Interferometer mirrors on a moving slider need protection from fingers, dust and stray light from above. Each mirror is a quartz glass bar with a top face 32 mm wide and 200 mm long; its long outer side is the polished face, flat to 30 nm, and the red laser beam strikes it 7 mm below the top. This part covers one bar and must not bend it when the temperature changes, either at work near 20 °C or in transport at 0 to 40 °C. Fixed parts come no closer than 13 mm in front of the polished face. A lowered probe passes 14 mm above the bar, and on one of the three guards stands a hose clip 8 mm high. We build 30 a year.

A guard that grows differently from the glass would pull on a face that is flat to 30 nm. Over 200 mm aluminium would outgrow quartz by about 4.5 µm/K; Invar does so by less than 0.2 µm/K. Three spots of elastic glue take up the rest.

The part is a flat plate of 2 mm Invar, laser-cut to 37 x 224 mm with 10 mm corners. It overhangs the polished face by 3 mm, the back by 2 mm and each end by 12 mm. That shades the edge that hands would touch first, stays 10 mm clear of the fixed parts, and leaves the beam free. With the hose clip on top, 4 mm remain below the probe.

Two 8 mm holes lie 88 mm either side of the middle. Matt black paint swallows stray light, but the glue spots stay bare.

The part in CadQuery (millimetres):

```python
"""Mirror guard."""

import cadquery as cq

GUARD = (37, 224, 2)
GUARD_HOLES = [(3, -88), (3, 88)]


result = (
    cq.Workplane("XY")
    .box(*GUARD, centered=(True, True, False))
    .edges("|Z")
    .fillet(10)
    .faces(">Z")
    .workplane(origin=(0, 0, GUARD[2]))
    .pushPoints(GUARD_HOLES)
    .hole(8)
)
```
